This link carries the motion of a soft actuator to a flexure strip in a flapping-wing microrobot, 330 times a second. Measured from the outer face of the actuator's 0.16 mm thick moving cap, the strip's bonding face runs from 0.91 to 1.41 mm and is 1.8 mm wide; the cap offers an opening 1.0 mm wide and at least 0.36 mm high. The worst-placed link sees about 0.5 N along its length and 0.3 N mm of bending at the cap. The cap's far side is at up to 1,925 V and the strip conducts, so the link must insulate. The robot has twelve, which makes 120 a year.

Insulation rules out carbon, so I cut the link from 0.16 mm glass-epoxy laminate by laser. It is a flat plate, 1.41 mm long and 1.6 mm wide. The last 0.5 mm laps on to the strip, and the plate stays 0.1 mm inside the strip's edges, where glue can form a fillet.

At the cap a tab 0.8 mm wide enters the opening by the cap's full thickness, with 0.1 mm a side for glue. That play matters: the link is glued last and has to accept wherever cap and strip have ended up. The shoulders beside the tab rest on the cap and set the depth.

The tab is the weak section. Its modulus is 0.8 × 0.16² / 6 = 0.0034 mm³, so 0.3 N mm gives about 90 MPa. Glass laminate takes about 400 MPa in a single bend, but this load comes 330 times a second, ten million times in 8.4 hours, and over that many beats the laminate keeps only about a quarter of its strength, some 100 MPa. The margin is thin: one module should run those 8.4 hours at full stroke, and its tabs be looked at for cracks, before the year's links are cut.

CAD program (build123d, mm):

```python
"""Pushrod."""

import math
from collections import namedtuple
from build123d import *

PLY = 0.16                      # airframe laminate
SLOT = 0.2
TAB = 0.8
CHEEK = 0.1                             # the wing root is two cheeks with a ply between them
FourBar = namedtuple("FourBar", "film fold core")       # thickness of the film, its bare length at the block, thickness of the block
MAIN = FourBar(0.1, 1.7, 2 * CHEEK + SLOT)              # a crank of 0.5: 2 rad/mm
GROUND_L = 0.55
SHORT_L = 0.5
COUPLER_L, COUPLER_FOLD = 0.3, 0.2      # between the push strip's two folds; bare film at the pusher
MOUNT_X = 7.95                          # where the ground links begin
REST_ANGLE = 10
PRESET = (MAIN.core + MAIN.film) * math.sin(math.radians(REST_ANGLE))
PUSH_L = SHORT_L + COUPLER_FOLD + COUPLER_L             # from a push strip's inner end to its fold at the block
PUSH_X = MOUNT_X + GROUND_L - PRESET - PUSH_L
PUSHROD_W = 1.6
WINDOW_X = 1.1
ROLL_L = 5
PASTE = 0.04
ROLL_X = WINDOW_X + PLY + PASTE
CAP_X = ROLL_X + ROLL_L + PASTE
PUSHROD_L = PUSH_X + SHORT_L - CAP_X - PLY
FROM_LEFT = (Align.MIN, Align.CENTER)

with BuildPart() as part:
    with BuildSketch():
        Rectangle(PUSHROD_L, PUSHROD_W, align=FROM_LEFT)
        Rectangle(2 * PLY, TAB)
    extrude(amount=PLY)

result = part.part
```
